When a linear axis homes, its carriage runs slowly against the end of its travel. Two of these soften the knock at each end.

- The moving mass counts as 100 kg, with its motor, at 3 m/min. That is 0.125 J for the two together.
- Each stands in a blind hole in the end block, 9 mm across and 5 mm deep.
- The carriage's flat aluminium face must touch it 1.2 mm before that face meets the block. Metal then takes the full thrust, so the buffer never has to.
- It must stay in its hole without glue and be replaceable.
- Dry indoors, with traces of grease. 6,000 a year.

Stopping 0.0625 J in 1.2 mm takes a mean force of 52 N on each buffer, so it has to be soft. I mould it in TPU, which stands grease.

It is 6.2 mm long: 5 mm in the hole and 1.2 mm outside. Rubber-like material hardly changes volume, so it needs somewhere to go. The body is 8 mm across in the 9 mm hole, and the nose is cored to a wall that tapers from 1.8 to 1.4 mm, above a 1.8 mm floor. It can bulge both ways, and the moulding has no thick section.

A bead near the foot, 9.4 mm across, presses 0.2 mm into the hole's wall all round and holds it. The mould parts in the middle of that bead. The bead also seals the blind hole, so a 1 mm vent hole through the middle of the buffer's floor lets the air below it out by the hollow nose. Without the vent, with 1 mm still to go to the floor, that air is at over four times its first pressure and pushes the buffer back with about 20 N. The stiffness is to be tested at homing speed.

The part in CadQuery (millimetres):

```python
"""Buffer. It stands on the floor of its hole at z = 0, is held by its bead, and has room to bulge round its cored nose."""

import cadquery as cq

CUSHION = 1.2  # what the buffers give before a carriage's nose meets the end block
BUFFER_D = 8
BUFFER_WALL = 1.8
BUFFER_HOLE_D = 9
BUFFER_SUNK = 5
BEAD, BEAD_W, BEAD_Z = 0.2, 1.2, 1.2  # how far the bead presses into the hole's wall; its width, and its middle above the floor
VENT_D = 1  # lets out the air that the bead shuts in below it

r, top, bead = BUFFER_D / 2, BUFFER_SUNK + CUSHION, BUFFER_HOLE_D / 2 + BEAD
buffer = (
    cq.Workplane("XZ")
    .polyline([(VENT_D / 2, 0), (r, 0), (bead, BEAD_Z - BEAD_W / 2), (bead, BEAD_Z + BEAD_W / 2), (r, BEAD_Z + BEAD_W / 2 + 0.2),
               (r - 0.2, top), (r - BUFFER_WALL + 0.2, top), (r - BUFFER_WALL, BUFFER_WALL), (VENT_D / 2, BUFFER_WALL)])
    .close()
    .revolve(360, (0, 0), (0, 1))
    .faces(">Z")
    .edges(cq.selectors.RadiusNthSelector(-1))
    .fillet(0.5)
)

result = buffer
```
